The cell, charging board and sockets of a toy's slide-in battery lie in an open ABS tray, and this piece shuts them in for good, out of a child's reach. Heights count from the aircraft's seam and x toward its tail: the tray's rim is at z −3.75, from x −23.85 to a hollow end at x 40.4, 28.9 mm wide in front and widening 0.55° a side. The bay's roof above starts at z −2.6 in front and rises toward the tail by the same angle. Inside, the charging board's top is at z −10.15, free to lift along y −6.4; a USB socket, 7.5 mm wide at y 8.3, reaches z −7.65 in an open notch of the front wall; the power socket, its top level with the rim, fills a second notch at y ±2.8; and the tray's latch tongue, top near z −12.7 at x 33, must rise 1.25 mm but hardly more. Yearly need: 100,000.

It must close the pack permanently and hold down what lies inside. ABS matches the tray, so the two can be welded ultrasonically, without screws or glue. A flat plate on a flat rim would melt unevenly, though, and a weak seam could open and bare the cell to a child. So the underside has an energy director: a pointed ridge, 0.3 mm high, 0.35 mm wide at its foot and 0.05 mm at its tip, along the middle of the tray's 1 mm rim, broken only at the two notches in front. It melts first. Its section, 0.3 x (0.35 + 0.05) / 2 = 0.06 mm², spreads over the rim in a film of at most 0.06 mm, which lifts the lid by as much.

The plate is 1 mm thick and follows the tray's outline. Two tongues at x 30 to 38 reach 1.2 mm inside the side walls and place it for welding. On top, two wedge-shaped runners at y ±9 grow toward the tail and take up the slope of the bay's roof, so the pack keeps only 0.09 to 0.15 mm of play under it, depending on the weld's film.

Three more features hang below. A rib ends 0.05 to 0.11 mm above the charging board and keeps it down. A tab closes the notch over the USB socket, with the same gap. A short stop at x 32.3 to 33.5 ends 1.3 to 1.36 mm above the latch tongue: the latch can open, but a finger can't bend it much further.

The model, in CadQuery:

```python
"""Battery lid."""

import math
import cadquery as cq

WALL = 1
BOSS_DRAFT = 0.7
SLIDE_DRAFT = 0.55
BAY_FRONT = -24
BAY_W = 29.2
BAY_TOP = -2.6
BAY_FLOOR = -13.3
PACK_PLAY = 0.15
PACK_FRONT, PACK_W, PACK_TOP, PACK_BOTTOM = BAY_FRONT + PACK_PLAY, BAY_W - 2 * PACK_PLAY, BAY_TOP - PACK_PLAY, BAY_FLOOR + 0.05
PACK_RIM, PACK_FLOOR = PACK_TOP - WALL, PACK_BOTTOM + WALL
PACK_TAIL, PACK_TAIL_R, RUNNER_Y = 40.4, 39, 9
TONGUE_END = 34.5
LATCH_STOP = 0.85
CHARGE_FROM = -22.6
CHARGE_TO = -15.2
CHARGE_T = 0.8
CHARGE_Z = PACK_FLOOR + 1.3
CHARGE_TOP = CHARGE_Z + CHARGE_T
USB_Y = 8.3
USB_SOCKET = (5, 7.5, 2.5)
CHARGE_LEDGES = (USB_Y, -6.4)
FRONT_NOTCHES = [(0, 6.2), (USB_Y, 8.4)]  # y and width of the gaps in the ridge, just wider than the notches in the tray's rim
RIDGE_H, RIDGE_W, RIDGE_TIP = 0.3, 0.35, 0.05


def lean(length, angle=BOSS_DRAFT):
    return abs(length) * math.tan(math.radians(angle))


def slab(x0, x1, y0, y1, z0, z1):
    return cq.Workplane("XY", origin=(x0, y0, z0)).box(x1 - x0, y1 - y0, z1 - z0, centered=False)


def rib(x0, x1, y0, y1, root, tip):
    """A block with these sizes at its tip, drafted toward its root."""
    length, width, m = x1 - x0, y1 - y0, lean(tip - root)
    return (
        cq.Workplane("XY", origin=((x0 + x1) / 2, (y0 + y1) / 2, root))
        .rect(length + 2 * m, width + 2 * m)
        .workplane(offset=tip - root)
        .rect(length, width)
        .loft(ruled=True)
    )


def bay_grow(x):
    """The bay widens toward its mouth, so that the slide that forms it can leave."""
    return lean(x - BAY_FRONT, SLIDE_DRAFT)


def pack_plan(z, inset=0.0):
    """Wider toward the rear, like the bay, and hollow at the end, like the tail."""
    front, rear, centre = PACK_W / 2 - inset, PACK_W / 2 + bay_grow(PACK_TAIL) - inset, PACK_TAIL + PACK_TAIL_R
    corner = centre - math.sqrt((PACK_TAIL_R + inset) ** 2 - rear ** 2)
    return (
        cq.Workplane("XY", origin=(0, 0, z))
        .moveTo(corner, rear)
        .lineTo(PACK_FRONT + inset, front)
        .lineTo(PACK_FRONT + inset, -front)
        .lineTo(corner, -rear)
        .threePointArc((PACK_TAIL - inset, 0), (corner, rear))
        .close()
    )


def runners(z):
    """Two wedges that take up the bay's draft."""
    wedges = cq.Workplane("XY")
    for y in (RUNNER_Y, -RUNNER_Y):
        wedges = wedges.union(
            cq.Workplane("XZ", origin=(0, y, 0))
            .polyline([(0, z - 0.3), (37, z - 0.3), (37, z + bay_grow(37)), (0, z + bay_grow(0))])
            .close()
            .extrude(0.6, both=True)
        )
    return wedges


def weld_ridge():
    """The energy director, along the middle of the tray's rim. Drawn unmelted, so it stands in the rim by its height."""
    outer, inner = [
        cq.Workplane(obj=cq.Solid.makeLoft(
            [
                pack_plan(z, WALL / 2 + side * width / 2).val()
                for z, width in ((PACK_RIM, RIDGE_W), (PACK_RIM - RIDGE_H, RIDGE_TIP))
            ],
            True,
        ))
        for side in (-1, 1)
    ]
    ridge = outer.cut(inner)
    for y, width in FRONT_NOTCHES:
        ridge = ridge.cut(slab(PACK_FRONT, PACK_FRONT + WALL, y - width / 2, y + width / 2, PACK_RIM - 1, PACK_RIM + 1))
    return ridge


root, ledge = PACK_RIM + 0.3, CHARGE_LEDGES[1]
lid = pack_plan(PACK_RIM).extrude(WALL).union(runners(PACK_TOP)).union(weld_ridge())
for s in (1, -1):  # tongues that set it on the tray for welding
    y = s * (PACK_W / 2 + bay_grow(30) - WALL - 0.65)
    lid = lid.union(slab(30, 38, y - 0.55, y + 0.55, PACK_RIM - 1.2, PACK_RIM))
# A rib keeps the charge board on its ledge, and a tab closes the notch over the charging socket
lid = lid.union(rib(CHARGE_FROM, CHARGE_TO - 0.5, ledge - WALL / 2, ledge + WALL / 2, root, CHARGE_TOP + 0.05))
lid = lid.union(rib(PACK_FRONT + 0.15, PACK_FRONT + 0.15 + WALL, USB_Y - USB_SOCKET[1] / 2, USB_Y + USB_SOCKET[1] / 2, root, CHARGE_TOP + USB_SOCKET[2] + 0.05))
lid = lid.union(rib(TONGUE_END - 2.2, TONGUE_END - 1, -2, 2, root, PACK_FLOOR + LATCH_STOP))  # a finger can't bend the latch further than this

result = lid
```
